Upper end fitting of a drop-out fuse holder, 100 A.

- Datum: tube axis, 24 mm from the tube's upper end; x outwards along the tube, z up.
- Tube: glass-epoxy, 30 mm across, with a 13 mm bore through its liner. Two M5 screws at x = 12 mm, one from each side, lock the fitting.
- Above it: a screwed cap, M22 x 1.5, clamps a 19 mm link button at x = 38 mm. The link passes through.
- Fixed contact: a sprung strip 42 mm wide, with a 13 mm pin head in its middle. It meets a 6 mm round bar centred at x = 21.2, z = -62.2 mm.
- Landing: two steel edges, 49 mm apart inside and 54 mm outside, under that bar. Outwards, they fall 5° from the tube's axis. The holder may arrive 15 mm off to either side.
- A lineman's stick pulls or pushes with 200 N above the tube.
- Rain, frost, sun. 3,000 a year.

Socket, contact arm and stick ring belong in one piece, because each joint would add resistance or work loose. The shape is too branched to mill from bar at this volume, so it is investment-cast brass. Spigot, bore and threads are machined afterwards.

The ring has a 19 mm opening and a 4 x 6 mm section. Bent by 200 N it sees about 0.32 x 200 x 11.5 / 16 = 46 MPa. The arm is 10 mm thick and keeps more than 60 mm² down to the nose, under 1.7 A/mm².

The nose is 55 mm long, so it lands on both steel edges. Below it a keel, 26 mm deep, narrows to a 4 mm tip: 24.5 - 2 leaves about 22 mm of catch on each side. Its curved front edges wedge the contact strip back as the holder closes. A 22 mm groove down the middle clears the pin head and splits the contact in two.

The 10 mm spigot has a thread relief at its root, and its end face seats the button.

The part in CadQuery (millimetres):

```python
"""Ring ferrule."""

import math

import cadquery as cq


def xyz(point, y=0):
    return cq.Vector(point[0], y, point[1])


RAIL = 40
POST_X = 300
POST_HEIGHT = 465
TRUNNION = (-10, 60)
HOOD_W = 54
HOOD_T = 2.5
HOOD_SEAT = 104
NOSE_D = 6
NOSE = (-16, HOOD_SEAT + NOSE_D / 2)
TILT = 5
TUBE_LENGTH = 590
LINER_BORE = 13
SOCKET_D = 30.3
PIVOT_X = 24
PIVOT_DROP = 29
RING_X, RING_SLEEVE_D, RING_SLEEVE, RING_SCREW_X, RING_BOSS_Y = 566, 36, 28, 12, 21
RING_AT, RING_D, RING_HOLE, RING_T, ARM_T = (10, 31), 27, 19, 6, 10
KEEL, KEEL_BACK, KEEL_WEB, KEEL_W, KEEL_TIP, RUNNER_R, GROOVE = 26, 8, 3, HOOD_W - 2 * HOOD_T - 2, 4, 30, 22
CAST_R, SMALL_R = 0.8, 0.5  # inside corners of the investment castings
RING_SOCKET = TUBE_LENGTH - RING_X + CAST_R
CAP_THREAD = 22
SPIGOT = 10
RELIEF = 3
RELIEF_D = 19.7
PIVOT = (30, 31)
ALONG_X = cq.Plane(origin=(0, 0, 0), xDir=(0, 0, -1), normal=(1, 0, 0))
POSTS = [cq.Location((side * POST_X, 0, RAIL)) for side in (-1, 1)]
HINGE, LATCH = (post * cq.Location((0, 0, POST_HEIGHT)) for post in POSTS)
TOGGLE = HINGE * cq.Location(xyz(TRUNNION))
HOLDER = (TOGGLE * cq.Location(xyz(PIVOT)) * cq.Location((0, 0, 0), (0, 1, 0), -TILT)
          * cq.Location((-PIVOT_X, 0, PIVOT_DROP)))
RING = HOLDER * cq.Location((RING_X, 0, 0))
NOSE_AT = (RING.inverse * LATCH * cq.Location(xyz(NOSE))).toTuple()[0]


def corner(x, z):
    return cq.selectors.NearestToPointSelector((x, 0, z))


def nose_and_keel():
    """The nose bears on the contact strip and lands on the two steel edges. The pointed keel under it finds the gap between
    the edges, and its two runners wedge the strip back. The groove between the runners clears the pin head, and splits the
    contact in two."""
    front, web = NOSE_D / 2, KEEL_WEB - KEEL_BACK
    runout = (web, -(RUNNER_R ** 2 - (RUNNER_R - front + web) ** 2) ** 0.5)
    half = math.asin(-runout[1] / RUNNER_R) / 2
    runner = (front - RUNNER_R + RUNNER_R * math.cos(half), -RUNNER_R * math.sin(half))
    point = (
        cq.Workplane("YZ")
        .polyline([(-KEEL_TIP / 2, -KEEL), (KEEL_TIP / 2, -KEEL), (KEEL_W / 2, -NOSE_D), (KEEL_W / 2, 0),
                   (-KEEL_W / 2, 0), (-KEEL_W / 2, -NOSE_D)])
        .close()
        .extrude(KEEL_BACK, both=True)
        .edges("|X and (not >Z)")
        .fillet(2)
    )
    groove = (
        cq.Workplane("XZ")
        .polyline([(web, -KEEL), (front, -KEEL), (front, front), (front / 2, front), (front / 2, -front), (web, -NOSE_D)])
        .close()
        .extrude(GROOVE / 2, both=True)
    )
    return (
        cq.Workplane("XZ")
        .moveTo(*runout)
        .lineTo(web, -KEEL)
        .lineTo(-KEEL_BACK, -KEEL)
        .lineTo(-KEEL_BACK, 0)
        .lineTo(front, 0)
        .threePointArc(runner, runout)
        .close()
        .extrude(KEEL_W / 2, both=True)
        .intersect(point)
        .union(cq.Workplane("XZ").circle(front).extrude((HOOD_W + 1) / 2, both=True))
        .cut(groove)
    )


machined = True

nose_x, nose_z = NOSE_AT[0], NOSE_AT[2]
ring_x, ring_z = RING_AT
ring_r = RING_D / 2
ring_top = ring_z + ring_r
bulge = math.sqrt(ring_r ** 2 - (23 - ring_x) ** 2)
foot = math.sqrt(ring_r ** 2 - (4 - ring_x) ** 2)
ring = (
    cq.Workplane("XZ")
    .moveTo(4, 0)
    .lineTo(23, 0)
    .lineTo(23, ring_z - bulge)
    .threePointArc((ring_x + ring_r, ring_z), (23, ring_z + bulge))
    .lineTo(23, 35)
    .lineTo(25, ring_top)
    .lineTo(ring_x, ring_top)
    .threePointArc((ring_x - ring_r, ring_z), (4, ring_z - foot))
    .close()
    .moveTo(ring_x, ring_z)
    .circle(RING_HOLE / 2)
    .extrude(RING_T / 2, both=True)
    .edges(corner(25, ring_top))
    .fillet(1.5)
)
arm = (
    cq.Workplane("XZ")
    .polyline([(2, 20.5), (2, -51), (nose_x + 2 - KEEL_BACK, nose_z - 1), (nose_x + 1, nose_z - 1),
               (nose_x + 1, nose_z + 1), (15, -52), (25, -17), (25, 20.5)])
    .close()
    .extrude(ARM_T / 2, both=True)
    .edges(corner(2, -51) + corner(15, -52))
    .fillet(3)
)
keel = nose_and_keel().rotate((0, 0, 0), (0, 1, 0), TILT).translate(NOSE_AT)


def beside_arm(edge):
    """Where the sides of the arm run into the nose and the top of the keel."""
    center = edge.Center()
    return abs(abs(center.y) - ARM_T / 2) < 0.01 and nose_z - 1 < center.z < nose_z + NOSE_D / 2


def around_sleeve(edge):
    """Where the arm and the screw bosses run into the sleeve."""
    ends = (edge.startPoint(), edge.endPoint())
    on_sleeve = all(abs(math.hypot(p.y, p.z) - RING_SLEEVE_D / 2) < 0.01 for p in ends)
    return on_sleeve and 1.5 < edge.Center().x < 25.5


ferrule = ring.union(arm).union(keel).edges().filter(beside_arm).fillet(SMALL_R)
ferrule = (
    ferrule
    .union(cq.Workplane("XZ", origin=(RING_SCREW_X, 0, 0)).circle(6).extrude(RING_BOSS_Y, both=True))
    .union(cq.Workplane(ALONG_X).circle(RING_SLEEVE_D / 2).extrude(RING_SLEEVE))
    .edges()
    .filter(around_sleeve)
    .fillet(CAST_R)
)
socket = cq.Workplane(ALONG_X).circle(SOCKET_D / 2).extrude(RING_SOCKET).faces(">X").edges().fillet(CAST_R)
ferrule = ferrule.cut(socket)

if machined:
    root, crest, end = RELIEF_D / 2, CAP_THREAD / 2, RING_SLEEVE + SPIGOT
    root_r = 0.8
    root_mid = root_r * (1 - math.sqrt(0.5))
    spigot = (
        cq.Workplane("XY")
        .moveTo(RING_SLEEVE - 1, 0)
        .lineTo(end, 0)
        .lineTo(end, crest - 1)
        .lineTo(end - 1, crest)
        .lineTo(RING_SLEEVE + RELIEF, crest)
        .lineTo(RING_SLEEVE + RELIEF - (crest - root), root)
        .lineTo(RING_SLEEVE + root_r, root)
        .threePointArc((RING_SLEEVE + root_mid, root + root_mid), (RING_SLEEVE, root + root_r))
        .lineTo(RING_SLEEVE, crest)
        .lineTo(RING_SLEEVE - 1, crest)
        .close()
        .revolve(360, (0, 0, 0), (1, 0, 0))
    )
    ferrule = (
        ferrule
        .union(spigot)
        .cut(cq.Workplane(ALONG_X).circle(LINER_BORE / 2).extrude(end + 1))
        .cut(cq.Workplane("XZ", origin=(RING_SCREW_X, 0, 0)).circle(5 / 2).extrude(RING_BOSS_Y + 1, both=True))  # M5
    )

result = ferrule
```
